- Carries a 10 kg payload, shaken at 1 g, on a Hooke joint; two push rods tilt it.
- Datum: the joint's centre; x right, y back, z up. The underside is at z = 22.
- Payload: M5 screws at (-51,-121), (-51,-61), (-51,-34), (-51,-14), (59,-34), (59,-14), (60,-61), (121,-61), resting within 9 mm of each.
- Lugs below: feet 76 x 13 at y = ±33.5, tongues 24 x 8 x 1.8, M5 screws at x = ±29.
- Rods at (0,-100) and (100,0): bearing pairs 22 across and 14 high, from z = 28; caps above with four M3 on 31 mm. Yoke heads, 40.3 mm over corners, turn below them up to z = 25.
- Column ears with caps reach x = ±44 and z = 20, and stay still while the platform rolls up to 22.5 degrees.
- Tilt sensor below: M3 at (-35,-118) and (-35,-80).
- Rod force: up to 1200 N in a jam. Five a year.

The farthest payload screw is 136 mm out, so the plate is 300 mm across. It is cut off at x = -65, just outside the left-hand screws, and at y = 45, just behind a lug's foot. It is milled from 6061-T6 plate in two set-ups and is 23 mm thick.

Raised pads, 2 mm high, lie under the payload's screws; three more, without screws, stand at the front right and at the two back corners. All are faced in one plane, so only they need to be flat.

When the platform rolls, the column's ears come up into it. At 22.5 degrees a cap's edge reaches 19 × cos 22.5° + 44 × sin 22.5° = 34.4 mm, which is 12.4 above the underside. A pocket 15 mm deep leaves 2.6 mm.

Each rod's bearings drop in from above onto a narrow lip. A recess 44 mm across and 4 deep below it gives the yoke head room to turn. Two shallow grooves take the lugs' tongues. The front edge is stepped down by 8 mm.

The model, in build123d:

```python
"""Moving platform. Its origin lies on the underside, 22 mm above the joint's centre."""

from math import cos, radians, sin
from build123d import *

JOINT_R = 100
METRIC = {2: (0.4, 2.4, 4.4, 3.8, 1.5), 2.5: (0.45, 2.9, 5, 4.5, 2), 3: (0.5, 3.4, 6, 5.5, 2.5), 4: (0.7, 4.5, 7.5, 7, 3),
          5: (0.8, 5.5, 9.5, 8.5, 4), 6: (1, 6.6, 11, 10, 5), 8: (1.25, 9, 15, 13, 6), 10: (1.5, 11, 18, 16, 8)}
B608 = (8, 22, 7)
LEAD = 0.5
TONGUE_L, TONGUE_W, TONGUE_H = 24, 8, 2  # round-ended tongue that locates and clocks a bolted piece
COLUMN_W = 80
EAR_IN = 27
LUG_SCREW = 29
PLATE_D = 300
PLATE_T = 23
PLATE_LEFT = -65
PLATE_BACK = 45
PLATE_STEP_Y, PLATE_STEP, PLATE_POCKET = -133, 8, (96, 46, 15)
PAD_H = 2  # pads and posts are faced in one plane
PADS = [(-61, -41, -130, -51), (PLATE_LEFT, 69, -44, -4), (50, 131, -71, -51), (56, 110, PLATE_STEP_Y, -113)]  # left, right, front, back
POSTS = [(PLATE_LEFT, -45, 25, PLATE_BACK), (124, 155, 24, PLATE_BACK)]
PAD_HOLES = [(-51, -121), (-51, -61), (-51, -34), (-51, -14), (59, -34), (59, -14), (60, -61), (121, -61)]
SWIVEL_Z, SWIVEL_RECESS, SWIVEL_RECESS_D = 6, 4, 44
SWIVEL_CAP_PCD = 31
IMU_AT = (-35, -99)
IMU_HOLES = [(0, -19), (0, 19)]
UP = (0, 0, 1)
DOWN = (0, 0, -1)
RIGHT = (1, 0, 0)
BACK = (0, 1, 0)
ON, UNDER = (Align.CENTER, Align.CENTER, Align.MIN), (Align.CENTER, Align.CENTER, Align.MAX)
CUT, ORIGIN = Mode.SUBTRACT, [(0, 0)]


def polar(r, angle):
    return r * cos(radians(angle)), r * sin(radians(angle))


def ring(pcd, count, start=0):
    return [polar(pcd / 2, start + 360 * k / count) for k in range(count)]


def corners(x, y):
    return [(sx * x, sy * y) for sx in (-1, 1) for sy in (-1, 1)]


def carried(place, points):
    """Points of a placed piece, in plan."""
    return [tuple((place * Pos(*p)).position)[:2] for p in points]


def at(normal, level, points=ORIGIN):
    """Places on the face that looks along normal; points give the other two coordinates, and z points out of the face."""
    k = [abs(n) for n in normal].index(1)
    return [Plane((*p[:k], level, *p[k:]), x_dir=BACK if k == 0 else RIGHT, z_dir=normal).location for p in points]


def block(x, y, z, corner=0, mode=Mode.ADD):
    """A block between two values on each axis, its upright edges rounded."""
    with BuildSketch(Plane.XY.offset(z[0])) as plan:
        with Locations((sum(x) / 2, sum(y) / 2)):
            Rectangle(x[1] - x[0], y[1] - y[0])
        if corner:
            fillet(plan.vertices(), corner)
    extrude(plan.sketch, z[1] - z[0], mode=mode)


def span(width):
    return -width / 2, width / 2


def bore(places, d, depth, lead=0):
    with Locations(*places):
        Cylinder(d / 2, depth, align=UNDER, mode=CUT)
        if lead:
            Cone(d / 2, d / 2 + lead, lead, align=UNDER, mode=CUT)


def tapped(places, m, depth, through=False):
    """A thread at its major diameter; a blind one is drilled three pitches deeper."""
    bore(places, m, depth)
    if not through:
        bore(places, round(m - METRIC[m][0], 2), depth + 3 * METRIC[m][0])


def groove(places):
    with BuildSketch(*places) as plan:
        SlotOverall(TONGUE_L, TONGUE_W)
    extrude(plan.sketch, -TONGUE_H, mode=CUT)


LEGS = [Rot(0, 0, a) * Pos(0, -JOINT_R, 0) for a in (0, 90)]  # pitch, roll
IMU = Pos(*IMU_AT, 0)
SWIVELS = [carried(leg, ORIGIN)[0] for leg in LEGS]
LUG_Y = (EAR_IN + COLUMN_W / 2) / 2
SWIVEL_SCREWS = ring(SWIVEL_CAP_PCD, 4)
LUG_SCREWS = corners(LUG_SCREW, LUG_Y)

rim = PLATE_D / 2
with BuildPart() as plate:
    block((PLATE_LEFT, rim), (-rim, PLATE_BACK), (0, PLATE_T))
    for pad in PADS + POSTS:
        block(pad[:2], pad[2:], (PLATE_T, PLATE_T + PAD_H))
    Cylinder(rim, 2 * PLATE_T, align=ON, mode=Mode.INTERSECT)
    block(span(PLATE_D), (-rim, PLATE_STEP_Y), (PLATE_T - PLATE_STEP, 2 * PLATE_T), mode=CUT)
    block(span(PLATE_POCKET[0]), span(PLATE_POCKET[1]), (0, PLATE_POCKET[2]), corner=8, mode=CUT)  # room for the column's ears
    bore(at(UP, PLATE_T, SWIVELS), B608[1], PLATE_T - SWIVEL_Z, LEAD)
    bore(at(DOWN, 0, SWIVELS), 18, SWIVEL_Z)
    bore(at(DOWN, 0, SWIVELS), SWIVEL_RECESS_D, SWIVEL_RECESS)
    tapped(at(UP, PLATE_T, [p for leg in LEGS for p in carried(leg, SWIVEL_SCREWS)]), 3, 8)
    tapped(at(UP, PLATE_T + PAD_H, PAD_HOLES), 5, 10)
    tapped(at(DOWN, 0, LUG_SCREWS), 5, 12)
    tapped(at(DOWN, 0, carried(IMU, IMU_HOLES)), 3, 8)
    groove(at(DOWN, 0, [(0, -LUG_Y), (0, LUG_Y)]))

result = plate.part
```
